- Holds the fixed contacts of a three-phase tap changer under hot transformer oil, and guides the sliders that bridge them.
- Contacts: 18 pins, six per phase, 15.71 mm apart. The groups are centred at -300, 0 and +300 mm from the bar's middle. Each pin has a knurled seat of 6.55 mm, to be held without other fasteners, and a head of 7.9 mm.
- Supports: two earthed steel hangers, 31.8 mm wide, with M8 bolts at ±400 mm.
- Sliders: three sleeves with a window of 12.4 x 30.4 mm. They travel 31.4 mm either way from the group centres.
- Loads: 60 N along the bar when the taps are changed.
- Part of a 10 kV winding, close to its star point. 200 a year.

The bar must insulate, stay straight in hot oil and grip pressed-in pins. Phenolic laminate does all three, and it comes as flat stock that, once sanded to thickness, needs only sawing and drilling.

The sliders' window sets the section: 12 x 30 mm leaves 0.2 mm of play on each side. Ordinary 12 mm sheet may be about 0.5 mm too thick, and the sliders would then jam, so it is ordered sanded to between 11.8 and 12.0 mm. The length of 832 mm reaches 16 mm past each hanger bolt.

The 18 pin holes are reamed to 6.5 mm, so the 6.55 mm knurls hold by a press fit over 11 mm of the thickness. They lie on the middle line with the two 9 mm hanger holes, so all are drilled from one face.

Between phases about 213 mm of surface lies between the nearest pin heads. From the last head to the earthed hanger there is about 41 mm, under oil. The bar has no steps or pockets, so the sliders run freely along it.

The part in OpenSCAD (millimetres):

```openscad
// Tap bar.

$fn = 96;

CLEAR_M8 = 9;
LIMB_PITCH = 300;
LIMBS = [-LIMB_PITCH, 0, LIMB_PITCH];
MODULE = 2;
PINION_TEETH = 20;
TAP_TURN = 45;
TAP_PLACES = 5;
PINION_R = MODULE * PINION_TEETH / 2;
TAP_STEP = PINION_R * TAP_TURN * PI / 180;
TAP_PINS = [for (y = LIMBS, k = [0 : TAP_PLACES]) y + (k - TAP_PLACES / 2) * TAP_STEP];
TAP_BAR_T = 12;
TAP_BAR_H = 30;
TAP_BAR_L = 832;
TAP_BOLT_Y = 400;
TAP_PIN_SEAT = 6.5;

// Flat bar along x, lying on z = 0; holes: [diameter, places along it].
module flat_bar(w, t, l, holes) {
    linear_extrude(height = t)
        difference() {
            square([l, w], center = true);
            for (hole = holes, x = hole[1])
                translate([x, 0])
                    circle(d = hole[0]);
        }
}

flat_bar(TAP_BAR_H, TAP_BAR_T, TAP_BAR_L, [
    [TAP_PIN_SEAT, TAP_PINS],
    [CLEAR_M8, [-TAP_BOLT_Y, TAP_BOLT_Y]],
]);
```
